Eighteen hinge points in each prosthetic hand need a bearing between a 3 mm steel pin and an aluminium wall, which makes 1,800 a year. The walls are 2.0 to 2.2 mm thick, with a 4.5 mm reamed hole and a 5.8 mm recess in the outer face, 0.38 mm deep in the fingers and 0.5 mm in the thumb. In the fingers the pin's other part moves 0.3 mm outside the wall; in the thumb it moves 0.2 mm inside it. The bearing must keep these parts from rubbing on the wall. At the base of each finger, where the wall is 2.0 mm thick, a crank on the same pin also turns 0.1 mm inside the wall, and the bearing must not reach it. While moving, each carries up to about 340 N; a shove on a fingertip puts 1 kN on it at standstill. Joints swing about 90°, are greased at assembly, and see splashes.

A flanged bush does both jobs: the bore carries the pin, and the ends take the side thrust. The flange is 0.5 mm thick. In the fingers' recess it stands 0.12 mm proud, so the neighbour touches bronze before aluminium. In the thumb it lies flush outside, and the other end stands 0.1 mm out of the 2 mm wall. At the finger's base 2.1 − 0.12 = 1.98 mm lies in the 2 mm wall, so the inner end stays clear of the crank. The crank can brush the aluminium there, but it floats on the pin, so the finger's side thrust does not press it on.

That sets the length at 2.1 mm. With a 3 mm pin the pressure is 340 ÷ 6.3 = 54 MPa in motion and 160 MPa under the shove. The first figure is above the 25 to 40 MPa at which bronze bushes are usually rated in motion, so the bores will wear faster than usual: before a batch is ordered, one finger must be run through its grips under load and the play in its bores measured. The second figure rules out solid plastic bushes and is high even for phosphor bronze, but it occurs only at standstill. Steel-backed bushes with a PTFE lining are rated at about 250 MPa at standstill, but reaming them in place would cut into the thin lining.

The body is 0.03 mm oversize for a press fit and has a small chamfer to start it. Pressing closes the bore a little, so it is reamed again in place. A flange of 5.6 mm clears the recess. One size for all the joints lets the lathe turn, ream and part them off from bar in one chucking.

The part in build123d (millimetres):

```python
"""Bush."""

from build123d import *

TIGHT = 0.03
RUN = 0.03
HINGE_PIN = 3
BUSH_D = 4.5
BUSH_L = 2.1
BUSH_FLANGE_D = 5.6
BUSH_FLANGE = 0.5


def outline(plane, corners):
    """A polygon; a third number rounds that corner."""
    with BuildSketch() as sketch:
        with BuildLine():
            Polyline(*[c[:2] for c in corners], close=True)
        make_face()
        for c in corners:
            if len(c) == 3:
                fillet(sketch.vertices().sort_by_distance((*c[:2], 0))[0], c[2])
    return plane * sketch.sketch


def turn(profile):
    """A body of revolution about z from (diameter, z) corners."""
    revolve(outline(Plane.XZ, [(d / 2, z) for d, z in profile]), Axis.Z)


def flanged_bush(shaft, d, length, flange_d, flange):
    """Reamed through again once it is pressed in."""
    with BuildPart() as part:
        turn([(shaft + RUN, 0), (flange_d, 0), (flange_d, flange), (d + TIGHT, flange), (d + TIGHT, length - 0.2), (d - 0.2, length), (shaft + RUN, length)])
    return part.part


HINGE_BUSH = (HINGE_PIN, BUSH_D, BUSH_L, BUSH_FLANGE_D, BUSH_FLANGE)

result = flanged_bush(*HINGE_BUSH)
```
